The forearm of a toy robot is a hollow shell in two parts, and this is the one facing the body; it closes the elbow and the wrist, both set by hand and held by friction. From the elbow's centre, measured toward the body, the shell's outer part ends at 5.6 mm and the upper arm's barrel at 6.5 mm; the barrel has a 5.15 mm bore and a ring groove between radii of about 4.1 and 5.7 mm, crossed by two opposite webs 1.2 mm thick, in line with the upper arm. The hand's 7 mm peg lies along the forearm from 29.1 mm below the elbow, with a 9 mm flange just above; 2.3 mm screws go in at the elbow and 25.2 mm below it, into a pin and a boss of the outer part that end 2 and 4.4 mm toward the body. With the arm hanging, the peg and the lower screw lie 0.6 mm in front of the elbow's axis. The elbow should bend from straight to at least 90 degrees and withstand 0.4 N·m at its stops; 100,000 a year.

Both joints need pressure, so the cover stops 0.2 mm short of the other part and its screws pull it onto the joints. At the elbow a pad bears on the barrel round a 5 mm pin. At the wrist a tongue 1.25 mm thick presses on the hand's peg, just outside its flange.

The barrel's webs make handy stops. Two curved lugs on the cover reach 2 mm into the groove and meet the webs just past straight and just past a right angle. At 0.4 N·m each lug takes 0.4/(2 × 0.0049) = 41 N on about 2.6 mm², or 16 N/mm², which ABS bears easily.

The lugs are hollowed from the elbow's side against sink marks, and the shell is 1.5 mm thick. Their curved walls still meet it about 1.3 mm thick, where 0.9 mm (60%) is the usual limit, so faint marks may show on the side facing the body; a fine texture there would hide them. Screw heads lie in wells. The whole shape draws across the arm, so a two-plate injection mould makes it.

The part in build123d (millimetres):

```python
"""Left forearm cover."""

import math
from functools import cache
from build123d import *

THIN_WALL = 1.2  # of a tube round a screw head
DRAFT = 1
LEAST_DRAFT = 0.7
SHUT_DRAFT = 3  # degrees on the edges of a notch, where the halves of a mould shut on each other
X = Vector(1, 0, 0)
Z = Vector(0, 0, 1)
FRONT = Plane.XZ  # sketches in x and z, extruded toward the robot's front
SIDE = Plane.YZ  # sketches in y and z, extruded toward its left
HANGING = Plane((0, 0, 0), x_dir=(0, 1, 0), z_dir=(0, 0, -1))  # sections in y and x, down an arm
FOREARM_SEAM = -5.6
FOREARM = [(down, y0, y1, x0, x1, FOREARM_SEAM, 2.6, 4.4) for down, y0, y1, x0, x1 in (
    (-7, -1, 2.4, -8.6, 8.4), (-5.8, -3.8, 6.6, -9.8, 9.4), (-2.5, -6.4, 10.8, -10.6, 10.2), (2.5, -8, 13.2, -11, 10.7), (9, -8.7, 13.4, -10.9, 10.9),
    (16.5, -8.9, 12, -10.2, 10.5), (24, -8.7, 10, -9.2, 9.6), (32, -8, 7.6, -8, 8))]
WRIST_Y, WRIST_Z = -0.6, -30.7  # from the elbow
ELBOW_RANGE = (-2, 99)
CLEAR_D = 2.5
HEAD_ROOM_D = 4.8
TUBE_D = HEAD_ROOM_D + 2 * THIN_WALL
ARM_HALF_Y = 7
BARREL_HALF = 6.5
PIVOT_D = 5
SQUEEZE = 0.2  # the forearm's seam stays open, so that its screws press on the joints
ELBOW_WEB, ELBOW_LUG_X = 1.2, -4.5  # two webs across the barrel's groove, and the ends of the cover's lugs that they stop on
WRIST_SCREW_Z = -25.2
WRIST_D = 7


def slope(degrees):
    return math.tan(math.radians(degrees))


def section(station, u0, u1, v0, v1, widest, low, high, seam):
    """One closed outline. Its fullness is 2 for an ellipse and 5 for nearly a rectangle; it stays curved at its widest line, where a mould parts."""
    points = []
    for k in range(28):
        s, c = seam * math.sin(k * math.tau / 28), seam * math.cos(k * math.tau / 28)
        full, depth = (high, v1 - widest) if c > 0 else (low, widest - v0)
        bend, reach = 2 + (full - 2) * 0.4, 1.0
        for _ in range(30):
            reach /= (abs(reach * s) ** full + abs(reach * c) ** bend) ** (1 / full)
        points.append(Vector((u0 + u1) / 2 + (u1 - u0) / 2 * reach * s, widest + depth * reach * c, station))
    return Wire([Edge.make_spline(points, periodic=True, parameters=list(range(29)))])


def skin(rows, wall=0.0, at=Plane.XY, ends=(1, 1), seam=1):
    """A smooth solid through the sections; with a wall, the room inside it. An end that is 0 keeps its station; the surface closes on the side that seam names."""
    columns = list(zip(*rows))
    spans = [(rows[0][0], rows[-1][0], *ends), (min(columns[1]), max(columns[2]), 1, 1), (min(columns[3]), max(columns[4]), 1, 1)]

    def inside(value, low, high, first, last):
        return value + wall * (first * (high - value) - last * (value - low)) / (high - low)

    return Solid.make_loft([at * section(*(inside(v, *spans[k]) for v, k in zip(row, (0, 1, 1, 2, 2))), *row[5:], seam) for row in rows])


def peg(start, way, d, length, draft=DRAFT):
    """A post or core pin, d across at its start, that narrows along its way; with a negative draft it widens."""
    plane = Plane(Vector(start), x_dir=way.cross(Vector(3, 4, 6)), z_dir=way)
    return Solid.make_cone(d / 2, d / 2 - length * slope(draft), length, plane) if draft else Solid.make_cylinder(d / 2, length, plane)


def faceted(rings):
    """A solid with flat sides through polygons of as many corners each."""
    sides = [[a[k - 1], a[k], b[k], b[k - 1]] for a, b in zip(rings, rings[1:]) for k in range(len(a))]
    return Solid(Shell([Face(Wire.make_polygon(corners)) for corners in (rings[0], rings[-1], *sides)])).fix()


def grown(points, by):
    """A polygon with its sides moved outward."""
    turn = math.copysign(by, by * sum(a[0] * b[1] - a[1] * b[0] for a, b in zip(points, [*points[1:], points[0]])))
    corners, moved = [Vector(u, v) for u, v in points], []
    for before, corner, after in zip([corners[-1], *corners], corners, [*corners[1:], corners[0]]):
        a, b = (corner - before).cross(Z).normalized(), (after - corner).cross(Z).normalized()
        moved.append(tuple(corner + (a + b) * (turn / (1 + a.dot(b))))[:2])
    return moved


def prism(points, plane, length, draft=0.0):
    """A polygon pushed along its plane's normal (against it for a negative length), narrowing by the draft."""
    rings = (points, 0), (grown(points, -abs(length) * slope(draft)), length)
    return faceted([[plane.from_local_coords((u, v, w)) for u, v in ring] for ring, w in rings])


def rib(u0, u1, v0, v1, plane, length, draft=DRAFT):
    return prism([(u0, v0), (u1, v0), (u1, v1), (u0, v1)], plane, length, draft)


def block(x0, x1, y0, y1, z0, z1):
    return Solid.make_box(abs(x1 - x0), abs(y1 - y0), abs(z1 - z0), Plane((min(x0, x1), min(y0, y1), min(z0, z1))))


def turned(profile, origin=(0, 0, 0), way=Z):
    """A profile of (station, radius) revolved about the line through origin. A third number rounds that corner."""
    origin, out = Vector(origin), -Z if abs(way.Z) < 0.5 else X
    corners = [(origin + way * s + out * r, fillets) for s, r, *fillets in profile]
    face = Face(Wire.make_polygon([corner for corner, _ in corners]))
    for corner, fillets in corners:
        if fillets:
            face = face.fillet_2d(*fillets, face.vertices().sort_by_distance(corner)[:1])
    return Solid.revolve(face, 360, Axis(origin, way))


def at_y(y):
    return FRONT.offset(-y)


def at_x(x):
    return SIDE.offset(x)


def forearm_skin(side, wall=0.0):
    end = WRIST_Z + wall * 0.9
    rows = [(down, y0, y1 - wall * max(down - 9, 0) / 46, *rest) for down, y0, y1, *rest in FOREARM]  # keeps the wall even where the arm narrows
    return skin(rows, wall, HANGING, (1, 0), -side) & prism([(-20, end + 0.15), (FOREARM_SEAM, end), (20, end + 0.26), (20, 20), (-20, 20)], at_y(20), 40)


def elbow_notch(side):
    """Room for the upper arm. Its edges lie just beyond the elbow's stops."""
    notch = [(-20, -8.5), (ARM_HALF_Y + 0.2, -8.5), (ARM_HALF_Y + 0.2, 3.6), (20, 3.6), (20, 20), (-20, 20)]
    more, lean = (-0.12, SHUT_DRAFT) if side > 0 else (0.3, 0)
    return prism(grown(notch, more), at_x(BARREL_HALF + 0.2), -2 * BARREL_HALF - 0.4, -lean)


def between_webs(profile, inset, draft):
    """The two sectors of a ring that the barrel's webs don't sweep over the elbow's range, less an inset at their ends."""
    straight, bent = ELBOW_RANGE
    free = [(0, 0), *(tuple(Vector(0, 12).rotate(Axis.Z, angle))[:2] for angle in (bent, straight + 180))]
    sector = turned(profile, way=X) & prism(grown(free, -ELBOW_WEB / 2 - inset), at_x(-12), 12, draft)
    return [sector, sector.rotate(Axis.X, 180)]


def forearm_seam(side):
    return FOREARM_SEAM if side > 0 else FOREARM_SEAM - SQUEEZE


def forearm_half(side):
    """The hollow forearm outside (1) or inside (-1) its seam, about the elbow."""
    with BuildPart() as half:
        add(forearm_skin(side))
        add(forearm_skin(side, 1.5), mode=Mode.SUBTRACT)
        add(elbow_notch(side), mode=Mode.SUBTRACT)
        add(block(forearm_seam(side), -side * 20, -20, 20, -40, 20), mode=Mode.SUBTRACT)
    return half.part


@cache
def make_left_forearm_cover():
    half, screw, root = WRIST_D / 2 - 0.1, (WRIST_Y, WRIST_SCREW_Z), -BARREL_HALF - 0.2
    with BuildPart() as cover:
        add(forearm_half(-1))
        pads = peg((-BARREL_HALF, 0, 0), -X, TUBE_D + 0.6, 6, -DRAFT), peg((-4.6, *screw), -X, 2 * half, 6, -DRAFT), rib(WRIST_Y - half - 0.01, WRIST_Y + half + 0.01, WRIST_Z, WRIST_SCREW_Z, at_x(-4.6), -6, -DRAFT)
        lugs = between_webs([(-12, 3.6), (-12, 5.9), (root, 5.8), (root, 5.6), (ELBOW_LUG_X, 5.55), (ELBOW_LUG_X, 4.25), (root, 4.2), (root, 3.6)], 0, DRAFT)  # the elbow's stops
        add([pad & forearm_skin(-1, 0.5) for pad in (*pads, *lugs)])
        add([core & forearm_skin(-1, 1.5) for core in between_webs([(-12, 3.55), (-12, 4.55), (ELBOW_LUG_X + 1, 4.65), (ELBOW_LUG_X + 1, 3.45)], 1.2, -DRAFT)], mode=Mode.SUBTRACT)  # cored against sinking
        add(block(FOREARM_SEAM - 0.7, -WRIST_D / 2, WRIST_Y - half, WRIST_Y + half, WRIST_Z + 0.1, WRIST_Z + 1.35))  # the tongue that squeezes the wrist
        add(peg((-BARREL_HALF - 0.2, 0, 0), X, PIVOT_D, BARREL_HALF - 2, LEAST_DRAFT))
        add([peg((0, 0, 0), -X, CLEAR_D, 10, 0), peg((-8.3, 0, 0), -X, HEAD_ROOM_D, 5, 0), peg((0, *screw), -X, CLEAR_D, 10, 0)], mode=Mode.SUBTRACT)
        add([peg((-6, *screw), -X, HEAD_ROOM_D, 5, -DRAFT), rib(WRIST_Y - HEAD_ROOM_D / 2 + 0.01, WRIST_Y + HEAD_ROOM_D / 2 - 0.01, WRIST_Z - 1, WRIST_SCREW_Z, at_x(-6), -5, -DRAFT)], mode=Mode.SUBTRACT)
    return cover.part


result = make_left_forearm_cover()
```
